Behind an electrical cabinet's door, whose opening is 892 × 962 mm, this part hides live 400 V parts but leaves the controls in reach. From the opening's centre (right, up), M6 nuts sit at ±418, ±450; device fronts 45 mm high are centred at −295, +145 (144 wide), +295, +145 (142.5 wide) and +166, −320 (399 wide); three breaker fronts, 46 × 56, are at −295, −200 and −105, all at −320, with 8.5 mm screw heads 45 mm above and below. A switch lever, 5 thick and 28 wide, swings at +74 about a pivot at +140, 145 mm behind the front face, from 30° above level, where its bare tip, 225 mm from the pivot, must pass through the sheet as this is fitted; it must stop 30° below level against a 245 N push, 235 mm from the pivot. A key lock needs two M5 threads at +54.5, +97 and +127. 300 a year.

One sheet with windows covers the front of the live parts. It measures 870 × 940 mm, so it passes the opening with 11 mm on every side. DC01 of 1.5 mm is stiff enough to hang flat once all four edges are bent forward by 15 mm, but not to take the lever's push.

The device windows are 1 mm larger than the fronts, too tight for a finger. The breaker windows, 50 × 100 mm, also clear the fixing screws' heads.

The lever's slot is 8 mm wide, and its lower end, 40 mm above centre, is the stop. The lever touches it 175 mm from the pivot, so 245 N at the hand becomes about 330 N on the edge. Over 5 × 1.5 mm that is 44 MPa. But the lever leans 30° there, so half of the force, 165 N, presses the sheet back near its middle; held only at its corners, a sheet with 15 mm edges all round gives by roughly 8 mm and lets the lever go over 1° too far. So the side edges are 25 mm deep and a 25 × 25 × 3 mm steel angle is welded across the back from side to side, its top 10 mm below the slot and its standing leg lowest, which cuts the give to about 2.5 mm. The lever then goes about 0.4° too far under the full push.

Two holes take pressed-in M5 nuts for the lock, since the sheet is too thin to tap. Laser cutting makes all the openings in one pass, and the sheet is then bent, has the angle welded on and is painted.

The part in build123d (millimetres):

```python
"""Shield."""

from math import cos, radians, tan
from build123d import *

RIGHT, BACK, UP = Vector(1, 0, 0), Vector(0, 1, 0), Vector(0, 0, 1)
SIDES = (-1, 1)
CUT = Mode.SUBTRACT
THIN = 1.5
SHEET = 2
BAR_T = 5
CLEAR = {3: 3.4, 4: 4.5, 5: 5.5, 6: 6.6, 8: 9, 10: 11, 12: 13.5, 16: 17.5}
CLINCH = {5: (6.4, 8.7, 2), 6: (8.7, 11, 4)}  # hole, body, height
LV_D = 400
LV_DOOR_Z = 860
SHIELD_Y = 139.5
SHIELD_FIX = (836, 900)
LOCK_L = 70
PANEL = (820, 25, 880)
PANEL_Y = LV_D - SHEET - PANEL[1]
POLE_X = (-150, -50, 50, 150)  # N, L1, L2, L3
HIGH_STANDOFF = (40, 50, 10, 19)
FEED_Y = PANEL_Y - HIGH_STANDOFF[1]
PIVOT_Z = 1000
SWITCH_THROW = 60
TONGUE_X = 24
PIVOT_H = 35
PIVOT_Y = FEED_Y - BAR_T - PIVOT_H
LEVER_W = 28
LEVER_ANGLE = 60
LEVER_X = POLE_X[2] + TONGUE_X
KEY_LOCK = (LEVER_X - BAR_T / 2 - 2 - LOCK_L / 2, 972)
KEY_LOCK_FIX = ((20, -15), (20, 15))
BREAKER_Z = 540
BREAKER_X = (-295, -200, -105)
BREAKER_FIX = (25, 90)
METER_X = 295
METER_Z = 1005
NOSE_H = 45
DEVICE_W = {"Energy meter": 72, "Voltage selector": 54, "Rail switch": 18, "Overload relay": 36, "Earth fault relay": 22.5, "Terminal strip": 39, "Service socket": 45, "Photo relay": 36,
            "Lighting contactor": 45, "Trip relay": 36, "Neutral block": 45, "Control breaker": 54, "Lighting fuses": 54, "LV arrester": 54, "Earth terminal": 12}
RAILS = [("Short rail", -METER_X, METER_Z, ["Energy meter", "Voltage selector", "Rail switch"]),
         ("Short rail", METER_X, METER_Z, ["Overload relay", *["Earth fault relay"] * 3, "Terminal strip"]),
         ("Long rail", 166, BREAKER_Z, ["Service socket", "Rail switch", "Photo relay", "Lighting contactor", "Trip relay", "Neutral block", "Control breaker", "Lighting fuses", "LV arrester",
                                        "Earth terminal"])]
SHIELD = (870, 940, 15)
SHIELD_SIDE = 25  # the side edges are deeper than the other two
STIFFENER = (25, 3, 10)  # steel angle: leg, thickness, gap below the lever's slot


def corners(w, h):
    return [(sx * w / 2, sy * h / 2) for sx in SIDES for sy in SIDES]


def about(width, middle=0):
    return middle - width / 2, middle + width / 2


def on(point, way=UP, x=None):
    """The place whose z points along way."""
    return Plane(Vector(point), x_dir=(BACK if abs(way.X) > 0.9 else RIGHT) if x is None else x, z_dir=way).location


def block(xs, ys, zs, mode=Mode.ADD):
    with Locations(tuple(sum(span) / 2 for span in (xs, ys, zs))):
        Box(*(abs(b - a) for a, b in (xs, ys, zs)), mode=mode)


def holes(d, points, way=UP, reach=15):
    """Round holes that run this far to both sides of each point."""
    with Locations(*[on(point, way) for point in points]):
        Cylinder(d / 2, 2 * reach, mode=CUT)


def prism(face, span, plane=Plane.XY, mode=Mode.ADD):
    extrude(plane.offset(min(span)) * face, abs(span[1] - span[0]), plane.z_dir, mode=mode)


def folded(line, t, r=None):
    """The section of a bent sheet: the metal lies left of the line, and its bends have the inside radius r."""
    points, r = [Vector(p) for p in line], r or t
    ways = [(b - a).normalized() for a, b in zip(points, points[1:])]
    lefts = [UP.cross(way) for way in ways]
    edges = [Edge.make_line(p, p + left * t) for p, left in ((points[0], lefts[0]), (points[-1], lefts[-1]))]
    for skin in (0, t):
        here = points[0] + lefts[0] * skin
        for corner, a, b in zip(points[1:], lefts, lefts[1:]):
            reach = r + t if a.cross(b).Z > 0 else -r
            centre = corner + (a + b) * (reach / (1 + a.dot(b)))
            arc = [centre + n * (skin - reach) for n in (a, (a + b).normalized(), b)]
            edges += [Edge.make_line(here, arc[0]), Edge.make_three_point_arc(*arc)]
            here = arc[2]
        edges.append(Edge.make_line(here, points[-1] + lefts[-1] * skin))
    return Face(Wire.combine(edges)[0])


def mirrored(half):
    """A line from left to right, from its right half."""
    return [(-x, y) for x, y in half[::-1]] + list(half)


def pan(w, h, deep, t):
    """A tray on z = 0 with four flanges."""
    for plane, across, along in ((Plane.XZ, w, h), (Plane.YZ, h, w)):
        prism(folded(mirrored([(across / 2, 0), (across / 2, deep)]), t), about(along - 4 * t), plane)


def rail_row(x, devices):
    """The middle of each device in a row that is centred on x, and the row's width."""
    widths = [DEVICE_W[name] for name in devices]
    return [x - sum(widths) / 2 + sum(widths[:k]) + w / 2 for k, w in enumerate(widths)], sum(widths)


dip = radians(LEVER_ANGLE + SWITCH_THROW - 90)
stop = PIVOT_Z - (PIVOT_Y - SHIELD_Y + THIN) * tan(dip) - LEVER_W / 2 / cos(dip)  # the slot's end stops the open lever
windows = [(x, z, rail_row(x, devices)[1] + 1, NOSE_H + 1) for _, x, z, devices in RAILS] + [(x, BREAKER_Z, 50, BREAKER_FIX[1] + 10) for x in BREAKER_X]
with BuildPart() as part:
    pan(*SHIELD, THIN)
    for s in SIDES:
        block((s * (SHIELD[0] / 2 - THIN), s * SHIELD[0] / 2), about(SHIELD[1] - 4 * THIN), (SHIELD[2], SHIELD_SIDE))
    leg, thick, gap = STIFFENER
    foot = stop - LV_DOOR_Z - gap - leg
    block(about(SHIELD[0] - 4 * THIN), (foot, foot + leg), (-thick, 0))  # welded to the sheet's back
    block(about(SHIELD[0] - 4 * THIN), (foot, foot + thick), (-leg, 0))  # stands lowest, clear of the swinging lever
    for x, z, w, h in windows:
        block(about(w, x), about(h, z - LV_DOOR_Z), (0, THIN), CUT)
    block(about(BAR_T + 3, LEVER_X), (stop - LV_DOOR_Z, PIVOT_Z + 129 - LV_DOOR_Z), (0, THIN), CUT)
    holes(CLEAR[6], corners(*SHIELD_FIX))
    holes(CLINCH[5][0], [(KEY_LOCK[0] + dx, KEY_LOCK[1] + dz - LV_DOOR_Z) for dx, dz in KEY_LOCK_FIX])

result = part.part
```
